The gland closes the rod end of a rail clamp's cylinder, guides the rod and stops the piston. Depths are measured into the barrel from its end face.

- Barrel: 60 mm outside; M54 × 1.5 thread to 24 mm, then a cone to 27, then a 50 mm bore.
- An oil port 13.5 mm wide is centred at 48 mm and must stay open.
- The piston, 50 mm, must stop at 69 mm.
- Rod: 25 mm, chromed, sliding 125 mm at about 100 mm/s.
- Up to 40 mm is free outside the end face.

The piston can press on it with 19.6 kN. Seals must hold 100 bar in work and survive 210. Dust and grit settle on the rod. A depot must be able to unscrew the gland without special machines.

Ductile iron runs well against chrome, so the gland guides the rod itself in a 25.1 mm bore and needs no bush. It is turned from bar.

Sixteen millimetres of full thread carry the piston's 19.6 kN at about 15 MPa of shear. Oil at 210 bar on the ring between rod and bore pushes harder, with 31 kN, and brings the shear to about 24 MPa, which ductile iron still bears easily. Below the thread a 49.94 mm body seals in the bore. A 40 mm nose then reaches to 69 mm as the stop, leaving a ring of space for the port.

The outer groove has a 45 mm root and squeezes a 3 mm O-ring by 17%. At 210 bar rubber would creep into the gap beside the body. The groove is therefore 5.4 mm wide: 4 for the O-ring and 1.4 for a PTFE back-up ring on the dry side. It starts at 29.6 mm, inside the full bore.

Inside are grooves for a rod seal and, outermost, a wiper. The land beyond the wiper is opened to 27.5 mm for its lip. Two 5 mm holes in the flange take a pin spanner.

The part in FreeCAD (millimetres):

```python
"""Gland. Its nose stops the piston when the jaws are closed.

z is 0 at the barrel's end face and points out of the barrel, so depths into it lie at negative z.
"""

import FreeCAD as App
import Part
from FreeCAD import Vector

RUNNING = 0.06
LEAD_IN, EDGE = 1, 0.5
RELIEF_W = 3
RELIEF_UNDER = 2.3
BORE, BARREL_D, ROD_D, STROKE = 50, 60, 25, 125
BASE_FACE = 22
BARREL_END = 290
STOP_D = 40
GLAND_THREAD = 54
GLAND_THREAD_L = 20
GLAND_FLANGE, GLAND_BODY, GLAND_BORE = 10, 40, 25.1
GLAND_RING_AT = 33
GLAND_RING_D = 45
GLAND_RING_W = 4
BACK_UP_T = 1.4
GLAND_GROOVE_AT, GLAND_GROOVE_W = GLAND_RING_AT - BACK_UP_T / 2, GLAND_RING_W + BACK_UP_T
ROD_SEAL_AT, ROD_SEAL_D, ROD_SEAL_W = -8, 31, 5.6
WIPER_AT, WIPER_D, WIPER_W, WIPER_LAND_D = 6, 31, 4, 27.5  # housing ISO 6195 C
SPANNER_D, SPANNER_PCD, SPANNER_DEPTH = 5, 46, 6
NUT_SEAT = 24
PISTON_L = 50
ROD_END = BASE_FACE + STROKE
ROD_SHOULDER = NUT_SEAT + PISTON_L
GLAND_L = BARREL_END - ROD_END - ROD_SHOULDER


def revolved(points):
    """The solid of a closed half section about z, from its (radius, z) corners."""
    corners = [Vector(r, 0, z) for r, z in points]
    face = Part.Face(Part.makePolygon(corners + corners[:1]))
    return face.revolve(Vector(0, 0, 0), Vector(0, 0, 1), 360)


def ring_section(bore, outside, middle, width):
    """The half section of a ring or groove about z."""
    low, high = middle - width / 2, middle + width / 2
    return [(bore / 2, low), (outside / 2, low), (outside / 2, high), (bore / 2, high)]


body = BORE - RUNNING
section = [(GLAND_BORE / 2 + EDGE, -GLAND_L)]
for d, length, top in ((STOP_D, GLAND_L, -GLAND_BODY),
                       (body, GLAND_BODY, -GLAND_THREAD_L),
                       (GLAND_THREAD, GLAND_THREAD_L, 0)):
    section += [(d / 2 - LEAD_IN, -length), (d / 2, -length + LEAD_IN), (d / 2, top)]
section += [
    (BARREL_D / 2, 0),
    (BARREL_D / 2, GLAND_FLANGE - LEAD_IN),
    (BARREL_D / 2 - LEAD_IN, GLAND_FLANGE),
    (WIPER_LAND_D / 2 + EDGE, GLAND_FLANGE),
    (WIPER_LAND_D / 2, GLAND_FLANGE - EDGE),
    (WIPER_LAND_D / 2, WIPER_AT),
    (GLAND_BORE / 2, WIPER_AT),
    (GLAND_BORE / 2, -GLAND_L + EDGE),
]
gland = revolved(section)

for groove in (ring_section(GLAND_THREAD - RELIEF_UNDER, BARREL_D, -RELIEF_W / 2, RELIEF_W),
               ring_section(GLAND_RING_D, BARREL_D, -GLAND_GROOVE_AT, GLAND_GROOVE_W),
               ring_section(ROD_D, ROD_SEAL_D, ROD_SEAL_AT, ROD_SEAL_W),
               ring_section(ROD_D, WIPER_D, WIPER_AT, WIPER_W)):
    gland = gland.cut(revolved(groove))

for x in (SPANNER_PCD / 2, -SPANNER_PCD / 2):
    gland = gland.cut(Part.makeCylinder(SPANNER_D / 2, SPANNER_DEPTH,
                                        Vector(x, 0, GLAND_FLANGE - SPANNER_DEPTH)))

result = gland.removeSplitter()
Part.show(result)
```
